Background: in a robot's elbow a servo motor turns the forearm's outer shaft through one spur pair. This is the driven gear.

Requirements:
- Mate with a pinion of 26 teeth, module 2, 20°, 14 mm wide, at 88 mm centres; about 0.1 mm backlash in the mesh.
- Sit on a hollow shaft journal of Ø50.012 mm with a 6 × 6 × 12 key, sunk 3.5 mm in the shaft.
- Rest against a spacer ring of Ø56 outside. From there, the mating pinion's teeth lie at 1 to 15 mm, and 17 mm are free to the next wheel. That wheel's own pinion, whose teeth reach to 60 mm from the shaft's axis, leaves 16 mm.
- Carry 28 N m at peak, reversing without play on the shaft, at up to 1,550 rpm.
- Run in grease.
- 1,000 a year.

Centres of 88 mm and 26 teeth leave 62 for this wheel: 2 × (26 + 62) / 2 = 88. The tip circle is 128 mm.

It is a plain disc 14 mm wide, the pinion's own width, which keeps 3 mm clear of the next wheel and 2 mm clear of that wheel's pinion. Its teeth meet the mating pinion's over 13 mm. Tooth load is low: 28 N m / 62 mm = 450 N, or about 40 MPa at the root. What counts over years of reversing is wear, so I take 16MnCr5, hobbed and case-hardened, with the bore ground afterwards.

The bore is 49.96 mm, 0.05 mm under the journal. Pressed on against the spacer, the wheel has no play when torque reverses. The key sets its angle and backs up the fit. Each tooth is thinned by 0.05 mm; with the same on the pinion, that gives the backlash. Both bore edges are chamfered for pressing.

The model, in CadQuery:

```python
"""Roll wheel."""

import math
import cadquery as cq


def polar(radius, angle):
    return radius * math.cos(math.radians(angle)), radius * math.sin(math.radians(angle))


KEY_WIDTH, KEY_HEIGHT, KEY_SUNK = 6, 6, 3.5  # DIN 6885 A
PRESS = 0.04
LEAD = 0.5
MODULE, BACKLASH = 2, 0.05  # each gear is thinned so much: 0.1 of play in a mesh
TEETH, WIDTH = 62, 14
SHAFT = 50
BORE = SHAFT - PRESS


def half_tooth(module, teeth, radius):
    """Half the angle that a 20 degree involute tooth takes up at a radius."""
    pitch, pressure = module * teeth / 2, math.radians(20)
    angle = math.acos(min(1, pitch * math.cos(pressure) / radius))
    return math.degrees((math.pi * module / 2 - BACKLASH) / (2 * pitch) + math.tan(pressure) - pressure - math.tan(angle) + angle)


def tip_radius(teeth):
    return MODULE * (teeth / 2 + 1)


def tooth_gap(teeth, width):
    """The gap of a spur gear next to the tooth on +x."""
    tip = tip_radius(teeth) + 0.2
    root = MODULE * (teeth / 2 - 1.25)
    left, right = (
        [polar(r, 180 / teeth + side * (180 / teeth - half_tooth(MODULE, teeth, r))) for r in (root, (root + tip) / 2, tip)]
        for side in (1, -1)
    )
    return (
        cq.Workplane("XY")
        .moveTo(*left[0])
        .threePointArc(left[1], left[2])
        .lineTo(*right[2])
        .threePointArc(right[1], right[0])
        .close()
        .extrude(width)
    )


wheel = (
    cq.Workplane("XY")
    .circle(tip_radius(TEETH))
    .circle(BORE / 2)
    .extrude(WIDTH)
    .edges("%CIRCLE")
    .edges(cq.selectors.RadiusNthSelector(0))
    .chamfer(LEAD)
)

gap = tooth_gap(TEETH, WIDTH).val()
wheel = wheel.polarArray(0, 0, 360, TEETH).cutEach(lambda loc: gap.moved(loc))

keyway_top = SHAFT / 2 + KEY_HEIGHT - KEY_SUNK + 0.3
keyway = cq.Workplane("XY").center(keyway_top / 2, 0).rect(keyway_top, KEY_WIDTH).extrude(80)

result = wheel.cut(keyway)
```
